The front of an outdoor inverter has a screen, four lamps and four keys behind openings in a painted metal cover. One face piece should tidy this up, keep rain out of the key openings and let a finger work the keys.

Datum: screen centre, on the cover's front face.
- Screen glass: 80 × 56, flush with the cover, in an 81 × 57 opening. Visible area at least 76 × 52.
- Lamps: 5.5 diameter at y 36, x ±11 and ±33; they stand 0.3 proud.
- Key stems: 3.5 diameter in 9 mm holes at (±22.5, −51.5), (0, −39) and (0, −64). They stand 0.5 proud and travel 0.25 at 1.6 N.
- Sun, rain and wiping.
- 20,000 a year.

A self-adhesive PET film covers everything in one go. At 0.3 thick it bends under a finger, and it lies flush with the lamps, which come through 5.7 mm holes. Plain PET turns brittle in the sun and would crack first at the keys, where the film alone keeps the rain out. The film is therefore a UV-stabilised outdoor grade, which costs more but is embossed and routed in the same way.

The screen window is 78 × 54, so the film overlaps the glass by 1 mm all round and sticks to it, closing the gap to the cover. Over the keys there are no holes at all.

The stems stand 0.5 proud and would lift a flat film, so each key is embossed 0.7. That leaves 0.2 before the stem is touched, and the sloping edge of the 11 mm pad flexes with the stroke. The pads are formed in the hot film. Windows and outline are routed afterwards, so they sit true to the pads. The outline is a circle of 181, cut flat below the keys.

The model, in CadQuery:

```python
"""Overlay. Adhesive film of UV-stabilised outdoor PET, with the screen's window, four lamp holes and four embossed keys.

y counts from the underside of the inverter's case, so the screen's centre, the brief's datum, lies at (0, 478).
The cover's front face is z = 0.
"""

import math

import cadquery as cq


def grid(xs, ys):
    return [(x, y) for y in ys for x in xs]


def row(middle, pitch, count):
    return [middle + pitch * (k - (count - 1) / 2) for k in range(count)]


OVERLAY_D, OVERLAY_Y, OVERLAY_FLAT, OVERLAY_T = 181, 460.5, 394, 0.3
SCREEN_W, SCREEN_H, SCREEN_CORNER, SCREEN_Y = 78, 54, 2, 478
LAMP_D, LAMPS = 5.5, grid(row(0, 22, 4), [514])
KEY_SIZE, KEY_Y = 11, 426.5
KEYS = {"escape": (-22.5, KEY_Y), "up": (0, KEY_Y + 12.5), "down": (0, KEY_Y - 12.5), "enter": (22.5, KEY_Y)}
KEY_RISE = 0.7
LAMP_HOLE = LAMP_D + 0.2


def rounded_rects(points, width, height, radius):
    return cq.Sketch().push(points).rect(width, height).reset().vertices().fillet(radius).reset()


def overlay_film():
    half_flat = math.sqrt((OVERLAY_D / 2) ** 2 - (OVERLAY_Y - OVERLAY_FLAT) ** 2)
    window = (
        cq.Workplane("XY")
        .placeSketch(rounded_rects([(0, SCREEN_Y)], SCREEN_W, SCREEN_H, SCREEN_CORNER))
        .extrude(OVERLAY_T)
    )
    return (
        cq.Workplane("XY")
        .moveTo(half_flat, OVERLAY_FLAT)
        .threePointArc((0, OVERLAY_Y + OVERLAY_D / 2), (-half_flat, OVERLAY_FLAT))
        .close()
        .pushPoints(LAMPS)
        .circle(LAMP_HOLE / 2)
        .extrude(OVERLAY_T)
        .cut(window)
    )


def key_pads(z):
    size = KEY_SIZE + 2 * KEY_RISE
    return (
        cq.Workplane("XY")
        .placeSketch(rounded_rects(list(KEYS.values()), size, size, 1.5 + KEY_RISE))
        .extrude(KEY_RISE, taper=45)
        .translate((0, 0, z))
    )


result = overlay_film().union(key_pads(OVERLAY_T)).cut(key_pads(0))
```
